In a floor-cleaning robot a short coil spring pushes the squeegee's lift arm down from the chassis plate above, and this piece keeps the spring's lower end in place on the arm. The spring has a 34 mm bore and 3 mm wire and pushes with about 60 to 190 N; the arm's steel web is 5 mm thick with a 12.2 mm hole on the spring's axis, and the gap up to the chassis is 37 mm at work, about 41 mm at the lowest, and about 21 mm when the arm is raised and has tilted by some 14°. It is splashed with dirty water, and one goes into each of 200 robots a year.

The spring stands on the arm itself, so this piece carries only side force. It needs to be a low plug inside the coils. I turn it from S235 bar, which welds to the arm and is coated with it.

The plug is 32 mm across, 1 mm clear of the spring all round, so the spring seats freely but cannot wander. It is 9 mm high, about three wires. With the arm raised, 12 mm are left up to the chassis in the middle. At 14° of tilt the plug's edge rises by about another 3 mm and still stays clear.

Over the top 2 mm the plug narrows to 28 mm. The coils lean as the arm tilts, and the taper gives them room.

Below, a 12 mm spigot drops into the arm's hole. It centres the plug for welding and is 5 mm long, so it ends flush with the web. The weld runs round this end, from below: a bead round the plug's rim would fill the 1 mm gap and lift the spring off the arm.

CAD program (CadQuery, mm):

```python
"""Spring guide. Welded into the lift arm, inside its spring"""

import cadquery as cq

STOUT = 5
ARM_T = STOUT
ARM_SPRING = dict(wire=3, outer=40)

d = ARM_SPRING["outer"] - 2 * ARM_SPRING["wire"] - 2
guide = (
    cq.Workplane("XY")
    .circle(d / 2)
    .extrude(9)
    .faces(">Z")
    .chamfer(2)
    .faces("<Z")
    .workplane()
    .circle(12 / 2)
    .extrude(ARM_T)
)

result = guide
```
